Two parallel rails carry the moving bridge of a claw crane, one at each side, and this is one of them; 1,000 are needed a year. It lies between two posts whose facing sides are 600 mm apart, in sheet brackets that support it 12 mm in from each post, and the bridge rolls along it on two grooved wheels 100 mm apart with rubber tyres. Each rail carries 40 N in play and 100 N when the claw jams, anywhere on its length, and may sag 2 mm in play; it runs dry above soft toys, and the wheel grooves and bracket holes will be cut to suit it.

Sag sets the diameter. The free span is 600 - 24 = 576 mm. With the 40 N taken at the middle, a 10 mm round rod sags 40 × 576³ / (48 × 210,000 × 491) = 1.5 mm. An 8 mm rod would sag 3.8 mm. With the claw jammed, the 10 mm rod sees 100 × 576 / 4 / 98 = 147 MPa, comfortable for C45.

Bright bar already has the roundness a wheel needs, so the rod is only sawn, faced and chamfered, then chrome plated. Chrome gives the tyres a hard, clean track that needs no oil, which would end up on the toys.

It's 599 mm long. The posts hold it endways with 1 mm of play in all, so it needs no threads or cross holes. The 0.8 mm chamfers lead it into the brackets.

The part in CadQuery (millimetres):

```python
"""Y rod."""

import cadquery as cq

DEPTH = 700
POST = 50
SIDE_SPAN = DEPTH - 2 * POST
ROD_D = 10

Y_ROD_L = SIDE_SPAN - 1

result = cq.Workplane("XY").circle(ROD_D / 2).extrude(Y_ROD_L).faces("<Z or >Z").edges().chamfer(0.8)
```
